Two rocking arms raise and lower a helicopter's swashplate. This part joins their front ends and carries the roll servo between them. Datum: the servo's output axis, at the underside of its ears; x points aft.

- Servo: body 40.4 × 20 mm, from x = −10.1 to 30.3, hanging below the ears. Four M3 screws at x = −14.65 and 34.85, y = ±5. Ears 2.5 mm thick. Its 3 mm lead leaves the front end of the body.
- Arms: inner faces at y = ±19.5, front ends at x = −22. Each has 3.4 mm holes at x = −14, 0, 12 and 28, 3 mm below the datum.
- Keep forward of x = 50; the frames begin just behind.
- Only one arm is driven, with up to 7.8 N m about its pivot; the other must follow.
- Servo torque: 2 N m peak.
- Outdoor use; 40 a year.

The arms must move as one, so the plate has to be stiff in twist as well as hold a servo. I mill it from 6 mm aluminium plate, 66 × 39 mm, and anodise it.

The window is 41.6 × 21.2 mm, which gives the servo 0.6 mm all round. A 4 mm round notch in its front edge lets the lead pass as the servo drops in. The ears screw straight into M3 threads in the plate, so no nuts are needed underneath.

Each side edge has four M3 threads, centred in the thickness to meet the arms' holes. The strips beside the window are 8.9 mm wide. That takes 5.8 mm of full thread and the drill's run-out without breaking into the window. Four screws a side, spread over 42 mm, carry the twist from the driven arm to the other.

The part in CadQuery (millimetres):

```python
"""Servo plate. The origin is the roll servo's axis, on the top face."""

import cadquery as cq

SIDES = (-1, 1)
PITCH = {2: 0.4, 2.5: 0.45, 3: 0.5, 4: 0.7, 5: 0.8, 6: 1, 8: 1.25}
SERVO_CASE = (40.4, 20)
SERVO_AXIS = 10.1
SERVO_MID = SERVO_AXIS - SERVO_CASE[0] / 2
SERVO_PITCH, SERVO_NOTCH = (49.5, 10), (11.3, 4)  # screws, through the ears' eyelets; place and width of the notch that passes the lead
SERVO_HOLES = [(SERVO_MID + i * SERVO_PITCH[0] / 2, j * SERVO_PITCH[1] / 2) for i in SIDES for j in SIDES]
BUSH_FLANGE = 0.5
PLATE_T = 3
UPPER_IN = 16
UPPER_OUT = UPPER_IN + PLATE_T
TRAY_Y = UPPER_OUT + BUSH_FLANGE
SERVO_PLATE_X, SERVO_PLATE_T, SERVO_PLATE_SCREWS = (-168, -102), 6, (-160, -146, -134, -118)
ROLL_SERVO_X = -146


def tap(part, face, points, d, depth):
    """Blind threads; their core holes run three pitches further."""
    part = part.copyWorkplane(cq.Workplane(face)).pushPoints(points).hole(d, depth)
    return (
        part.copyWorkplane(cq.Workplane(face))
        .pushPoints(points)
        .hole(d - PITCH[d], depth + 3 * PITCH[d])
    )


case = (
    cq.Workplane("XY", origin=(-SERVO_MID, 0, 0))
    .rect(SERVO_CASE[0] + 1.2, SERVO_CASE[1] + 1.2)
    .extrude(-SERVO_PLATE_T)
    .edges("|Z")
    .fillet(1.7)
)

plate = (
    cq.Workplane("XY", origin=(sum(SERVO_PLATE_X) / 2 - ROLL_SERVO_X, 0, 0))
    .rect(SERVO_PLATE_X[1] - SERVO_PLATE_X[0], 2 * TRAY_Y)
    .extrude(-SERVO_PLATE_T)
    .edges("|Z")
    .fillet(2)
    .cut(case)
    .copyWorkplane(cq.Workplane("XY"))
    .pushPoints([(-SERVO_NOTCH[0], 0)])
    .circle(SERVO_NOTCH[1] / 2)
    .cutThruAll()
    .copyWorkplane(cq.Workplane("XY"))
    .pushPoints([(-u, v) for u, v in SERVO_HOLES])
    .circle(3 / 2)
    .cutThruAll()
)

for side in SIDES:
    edge = cq.Plane(origin=(0, side * TRAY_Y, -SERVO_PLATE_T / 2), xDir=(1, 0, 0), normal=(0, side, 0))
    plate = tap(plate, edge, [(x - ROLL_SERVO_X, 0) for x in SERVO_PLATE_SCREWS], 3, 5.8)

result = plate
```
